Needed 1,500 times a year, this shaft carries a motor's rotor and drives a gearbox with up to 26 N m at 4,050 rpm. From its gear end: a pinion with a shank 15.03 mm across and 22 mm long plugs in, locked by a 4 mm pin 24 mm long, 5 mm from the end; a seal for a 25 mm shaft lies at 10.5 to 17.5 mm; a 25 x 52 x 15 bearing at 23 to 38 mm holds the shaft endways; the rotor core, with a 25 mm bore, lies at 83 to 183 mm; a 20 x 47 x 14 bearing at 227 to 241 mm; a resolver rotor, with a 12 mm bore, at 246.3 to 272.3 mm, clamped by a 2 mm washer and a 5 mm M10 x 1 nut. A fixed cover begins at 282.5 mm. Tooth force is 1.7 kN, acting 13 mm ahead of the gear end, with 450 N of thrust.

Everything behind the front bearing goes on from the rear, so the diameters fall that way: 30, 25.03, 24, 20, 17 and 12 mm, then the thread. The 30 mm collar gives the front bearing and the core a shoulder each. A circlip groove ahead of the bearing completes its hold.

The nose is bored 15 mm for the pinion and cross-drilled 4 mm for its pin, ahead of the seal's track. The weakest section is at the circlip groove, 23.9 mm outside and 15 mm inside: 1.7 kN × 35 mm on 1,130 mm³ gives about 53 MPa, which C45 bears easily.

The shaft is turned from bar. The core's seat is knurled for grip, the seal's track is hardened against wear, the bearing seats are ground and the socket is reamed. At 281 mm long it stays 1.5 mm clear of the cover. A relief behind the M10 x 1 thread lets the nut clamp fully.

The part in FreeCAD (millimetres):

```python
"""Motor shaft, along Z from gear end to tail.

A station is a Z; zero lies 25 mm behind the gear end, which is at -25.
"""

import math
import FreeCAD as App
import Part
from FreeCAD import Vector

EDGE = 0.5  # lead-in chamfer and edge break
K6, TIGHT, SPIGOT_PLAY = 0.01, 0.03, 0.02  # over size at bearing seats and at shrink seats; under size at spigots
DRILL_POINT = 140
BEARINGS = {6202: (15, 35, 11, 21.4), 6203: (17, 40, 12, 24.4), 6204: (20, 47, 14, 28.6), 6205: (25, 52, 15, 33.6)}  # bore, outside, width, inner ring
SHAFT_CLIPS = {16: (1, 15.2, 1.1, 3.7, 2.2, 3.2), 20: (1.2, 19, 1.3, 4, 2.6, 3.6), 25: (1.2, 23.9, 1.3, 4.4, 3, 4.2)}  # DIN 471, by shaft: thickness, groove diameter, groove width, lug, back, gap
STACK_FRONT = 58
STACK_L = 100
STACK_REAR = STACK_FRONT + STACK_L
CORE_BORE = 25
NOSE, PINION_SHANK, SHANK_L = -25, 15, 22
CROSS_PIN = 4
CROSS_PIN_AT = -20
FRONT_BEARING, REAR_BEARING = -2, 202
RESOLVER_L = 26
RESOLVER_BORE = 12
REAR_FACE = 247
RESOLVER_REAR = REAR_FACE + 0.3  # rear end of the resolver rotor, where the washer bears
RESOLVER_FRONT = RESOLVER_REAR - RESOLVER_L
TAIL_THREAD = 10
TAIL_END = 256
MOTOR_ROWS = [(25 + K6, FRONT_BEARING + BEARINGS[6205][2], 1), (30, STACK_FRONT, EDGE), (CORE_BORE + TIGHT, STACK_REAR + 2, EDGE), (24, REAR_BEARING, EDGE),
              (20 + K6, REAR_BEARING + BEARINGS[6204][2], EDGE), (17, RESOLVER_FRONT, EDGE), (RESOLVER_BORE - SPIGOT_PLAY, REAR_FACE - 1, EDGE), (TAIL_THREAD, TAIL_END, 0.8)]
TAIL_RELIEF = (8.4, REAR_FACE - 1, 2)  # diameter, from station, width


def slope(length, angle):
    return length * math.tan(math.radians(angle))


def stepped(start, rows):
    """Outline (radius, station) of a run of diameters, with a chamfer on each outside corner."""
    points = []
    for k, (d, end, edge) in enumerate(rows):
        steps = [(d - rows[n][0]) / 2 if 0 <= n < len(rows) else d for n in (k - 1, k + 1)]
        first, last = (min(edge, step) if step > 0.2 else 0 for step in steps)
        points += [(d / 2 - first, start), (d / 2, start + first), (d / 2, end - last), (d / 2 - last, end)]
        start = end
    return [p for k, p in enumerate(points) if k == 0 or math.dist(p, points[k - 1]) > 1e-6]


def revolved(points):
    """A closed outline (radius, station), revolved about Z."""
    corners = [Vector(r, 0, z) for r, z in points]
    section = Part.Face(Part.makePolygon(corners + corners[:1]))
    return section.revolve(Vector(0, 0, 0), Vector(0, 0, 1), 360)


def to_axis(line):
    return [(0, line[0][1]), *line, (0, line[-1][1])]


def band(d_in, d_out, start, width):
    """Section of a ring or a groove."""
    return [(d_in / 2, start), (d_out / 2, start), (d_out / 2, start + width), (d_in / 2, start + width)]


def point_length(d, point=DRILL_POINT):
    return slope(d / 2, 90 - point / 2)


def drilled(d, depth, point=DRILL_POINT):
    """A blind hole down from z = 0, with the drill's point."""
    return revolved([(0, 1), (d / 2, 1), (d / 2, -depth), (0, -depth - point_length(d, point))])


def reamed(d, depth):
    """A blind reamed hole down from z = 0, over its deeper pilot hole."""
    return drilled(d - 0.2, depth + 1.5).fuse(Part.makeCylinder(d / 2, depth, Vector(0, 0, -depth)))


CENTRE_D = 4  # the tail's 90 degree centre hole

shaft = revolved(to_axis(stepped(NOSE, MOTOR_ROWS)))
shaft = shaft.cut(revolved(band(SHAFT_CLIPS[25][1], 26, FRONT_BEARING - SHAFT_CLIPS[25][2], SHAFT_CLIPS[25][2])))
shaft = shaft.cut(revolved(band(TAIL_RELIEF[0], TAIL_THREAD + 1, *TAIL_RELIEF[1:])))
shaft = shaft.cut(Part.makeCone(0, CENTRE_D / 2, CENTRE_D / 2, Vector(0, 0, TAIL_END - CENTRE_D / 2)))

pinion_hole = reamed(PINION_SHANK, SHANK_L + 1)
flip = App.Placement(Vector(0, 0, NOSE), App.Rotation(Vector(1, 0, 0), 180))
shaft = shaft.cut(pinion_hole.transformed(flip.toMatrix()))
shaft = shaft.cut(Part.makeCylinder(CROSS_PIN / 2, 2 * PINION_SHANK, Vector(-PINION_SHANK, 0, CROSS_PIN_AT), Vector(1, 0, 0)))

result = shaft.removeSplitter()
Part.show(result)
```
